This part closes a servo motor's frame, carries its rear bearing under 42 N and holds the encoder, 100,000 a year, at up to 95 °C. From its seat on the frame, rearward positive, with angles anticlockwise from the right as seen from the rear, it meets a 36 mm bore, M3 bolts at radius 21 mm (135°, 315°), a 2.1 mm keyway at radius 19.4 mm (303°), a 13.7 mm wide socket at the top that reaches −1.45 mm, and a 19 x 6 mm bearing from −0.5 mm with 1.3 mm of spring and shim behind. A sensor cup of 23.2 mm bore sits at 6.5 mm on M2 screws at radius 15.1 mm (80°, 195°, 300°), as does a cover at (−15.8, 8.3) mm and opposite, and an earth lead's 4.4 mm terminal passes at radius 14.1 mm (58°) to an M2 screw. Resin stands in the frame up to −3 mm. From behind, the encoder's 10 mm hub reaches in to 6.5 mm, with a 15 mm flange from 8.9 mm. The cover's gasket surrounds the part, 36.7 mm square inside and cut off at 18.1 mm from the axis at 45° and 225°.

So many bosses round one bearing make a casting the natural form: A380, die-cast, then machined at its fits and bosses. The 35.98 mm spigot and the 19 mm bearing seat are turned in one chucking, so the rear bearing lines up with the frame.

The bearing's seat ends 6.8 mm behind the frame: 5.5 mm to the bearing's rear face and 1.3 mm for spring and shim. A floor 1.5 mm thick backs them and is open 13 mm for the shaft and the encoder's 10 mm hub.

Outside, the hub ends in a 23 mm pilot that centres the sensor cup. The bosses for cup and cover are all faced at 6.5 mm. At the top the spigot is cut away 15 mm wide, so it clears the socket. A 2 mm hole at 303° holds the pin that enters the keyway, and a cored slot, 5 x 2.4 mm, lets the earth terminal through.

CAD program (build123d, mm):

```python
"""Rear bracket. Origin: the middle of its seat on the frame."""

from math import cos, radians, sin, tan
from build123d import *

SIDE = 40
FLANGE_T = 5
TIE_ANGLE = 135
TIE_PCD = 42
FRAME_L = 46
M2, M3 = 2, 3
PITCH = {M2: 0.4, M3: 0.5}
CLEARANCE_D = {M2: 2.3, M3: 3.4}
LEAD_IN = 0.3
SLIP = 0.02
REAR_BEARING = (8, 19, 6, 11.5)  # 698
REAR_BEARING_AT = 50.5
WASHER_ROOM = 1
SHIM_T = 0.3  # the wave washer's hard seat
ROOT_R = 0.5
DOWEL_D = 2
CLOCK_ANGLE = 303
CLOCK_RADIUS = 19.4
STATOR_D = 36
EARTH_ANGLE = 58
EARTH_RADIUS = 14.1
EARTH_SLOT_L = 5
EARTH_SLOT_W = 2.4
EARTH_SCREW_ANGLE = -3
EARTH_SCREW_RADIUS = 15
EARTH_BOSS_H = 3.5
REAR_SPIGOT_L, REAR_SPIGOT_BORE, NOTCH_W = 2.5, 32.4, 15
PLATE_FRONT, PLATE_REAR, EAR_T, EAR_FROM, EAR_TO = -0.4, 1.6, 2.5, 5, 18.2
TIE_BOSS_D, TIE_BOSS_H, BOSS_D, BOSS_H, BRACKET_DRAFT = 6.4, 5, 4.6, 6.5, 2
REAR_HUB_D, REAR_HUB_WALL, REAR_HUB_BORE, SUPPORT_PILOT_D = 24.2, 1.5, 13, 23
BOSS_THREAD_L, BOSS_DRILL_L = 4.7, 5.4
BOARD_SCREW_RADIUS, BOARD_SCREW_ANGLES = 15.1, (80, 195, 300)  # uneven, so that support and board fit one way
COVER_SCREW = (-15.8, 8.3)
BRACKET_AT = FLANGE_T + FRAME_L
STUB_AT = REAR_BEARING_AT + REAR_BEARING[2]
POCKET_FLOOR = STUB_AT + SHIM_T + WASHER_ROOM - BRACKET_AT
STAND = (Align.CENTER, Align.CENTER, Align.MIN)


def polar(radius, angle):
    return radius * cos(radians(angle)), radius * sin(radians(angle))


def taper(length, angle):
    return length * tan(radians(angle))


def both(place):
    """A place and the one across the centre from it."""
    return [place, (-place[0], -place[1])]


TIE_PLACES = both(polar(TIE_PCD / 2, TIE_ANGLE))
BOARD_SCREW_PLACES = [polar(BOARD_SCREW_RADIUS, angle) for angle in BOARD_SCREW_ANGLES]
CLOCK_PLACE = polar(CLOCK_RADIUS, CLOCK_ANGLE)
EARTH_PAD, EARTH_SCREW = polar(EARTH_RADIUS, EARTH_ANGLE), polar(EARTH_SCREW_RADIUS, EARTH_SCREW_ANGLE)


def outline(corners):
    """A polygon; a corner with a third number is rounded by it."""
    with BuildSketch() as sketch:
        Polygon(*(corner[:2] for corner in corners), align=None)
        for x, y, *radius in corners:
            if radius:
                fillet(sketch.vertices().sort_by_distance((x, y))[0], radius[0])
    return sketch.sketch


def half_section(*corners):
    """A sketch of (radius, z) corners, to be revolved about z; a third number rounds the corner."""
    with BuildSketch(Plane.XZ) as sketch:
        add(outline(corners))
    return sketch.sketch


def bracket_ears():
    with BuildSketch() as ear:
        with Locations((-EAR_FROM, EAR_FROM)):
            Rectangle(EAR_TO - EAR_FROM, EAR_TO - EAR_FROM, align=(Align.MAX, Align.MIN))
        fillet(ear.vertices().sort_by_distance((0, 0))[-1], EAR_TO - TIE_PLACES[0][1])
    with BuildSketch() as sketch:
        with PolarLocations(0, 2):
            add(ear.sketch)
    return sketch.sketch


def bracket_body(stock=0):
    """The bracket without its pilot, bearing seat and drilled holes, its spigot already at the turned size; stock, here none, stands on its hub and on the bosses that are faced."""
    spigot, boss_h, hub_end = (STATOR_D - SLIP) / 2, BOSS_H + stock, POCKET_FLOOR + REAR_HUB_WALL + stock
    lean = taper(REAR_SPIGOT_L + PLATE_FRONT, 2 * BRACKET_DRAFT)
    with BuildPart() as part:
        # spigot, plate and hub
        revolve(half_section((0, PLATE_FRONT), (REAR_SPIGOT_BORE / 2 - lean, PLATE_FRONT, ROOT_R), (REAR_SPIGOT_BORE / 2, -REAR_SPIGOT_L), (spigot - LEAD_IN, -REAR_SPIGOT_L),
                             (spigot, LEAD_IN - REAR_SPIGOT_L), (spigot, 0), (spigot - taper(PLATE_REAR, BRACKET_DRAFT), PLATE_REAR),
                             (REAR_HUB_D / 2, PLATE_REAR, ROOT_R), (REAR_HUB_D / 2 - taper(hub_end - PLATE_REAR, BRACKET_DRAFT), hub_end), (0, hub_end)))
        for ear in bracket_ears().faces():
            extrude(ear, amount=EAR_T, taper=BRACKET_DRAFT)
        # bosses for the tie bolts, the cover, the earth terminal and the board support
        for places, d, height in ((TIE_PLACES, TIE_BOSS_D, TIE_BOSS_H), (both(COVER_SCREW), BOSS_D, boss_h), ([EARTH_SCREW], BOSS_D, EARTH_BOSS_H)):
            with Locations(*places):
                Cone(d / 2, d / 2 - taper(height, BRACKET_DRAFT), height, align=STAND)
        with BuildSketch():
            for angle in BOARD_SCREW_ANGLES:
                SlotCenterPoint(polar((REAR_BEARING[1] / 2 + BOARD_SCREW_RADIUS) / 2, angle), polar(BOARD_SCREW_RADIUS, angle), BOSS_D)
        extrude(amount=boss_h, taper=BRACKET_DRAFT)
        add(bracket_notch(), mode=Mode.SUBTRACT)
        # cored slot for the earth lead
        with BuildSketch(Plane.XY.offset(PLATE_FRONT)):
            with Locations(EARTH_PAD):
                SlotOverall(EARTH_SLOT_L, EARTH_SLOT_W, rotation=EARTH_ANGLE + 90)
        extrude(amount=PLATE_REAR - PLATE_FRONT, taper=-BRACKET_DRAFT, mode=Mode.SUBTRACT)
    return part.part


def bracket_notch():
    """Room for the power socket in the spigot."""
    lean = taper(REAR_SPIGOT_L + PLATE_FRONT, 2 * BRACKET_DRAFT)
    with BuildPart() as part:
        with BuildSketch(Plane.XZ):
            Polygon((-NOTCH_W / 2, PLATE_FRONT), (-NOTCH_W / 2 - lean, -REAR_SPIGOT_L), (NOTCH_W / 2 + lean, -REAR_SPIGOT_L), (NOTCH_W / 2, PLATE_FRONT), align=None)
        extrude(amount=SIDE / 2, dir=(0, 1, 0))
    return part.part


seat, pilot, hub_end = REAR_BEARING[1] / 2, SUPPORT_PILOT_D / 2, POCKET_FLOOR + REAR_HUB_WALL
with BuildPart() as part:
    add(bracket_body())
    # pilot of the board support
    revolve(half_section((pilot, BOSS_H), (REAR_HUB_D / 2, BOSS_H), (REAR_HUB_D / 2, hub_end), (pilot - LEAD_IN, hub_end), (pilot, hub_end - LEAD_IN)), mode=Mode.SUBTRACT)
    # seat of bearing, shim and wave washer
    revolve(half_section((0, PLATE_FRONT), (seat + LEAD_IN, PLATE_FRONT), (seat, PLATE_FRONT + LEAD_IN), (seat, POCKET_FLOOR),
                         (REAR_HUB_BORE / 2, POCKET_FLOOR), (REAR_HUB_BORE / 2, hub_end), (0, hub_end)), mode=Mode.SUBTRACT)
    with Locations(*TIE_PLACES):
        Hole(CLEARANCE_D[M3] / 2)
    with Locations(CLOCK_PLACE):
        Hole(DOWEL_D / 2)
    with Locations(EARTH_SCREW):
        Hole(M2 / 2)
    with Locations(Plane.XY.offset(BOSS_H)):
        with Locations(*BOARD_SCREW_PLACES, *both(COVER_SCREW)):
            CounterBoreHole((M2 - PITCH[M2]) / 2, M2 / 2, BOSS_THREAD_L, BOSS_DRILL_L)

result = part.part
```
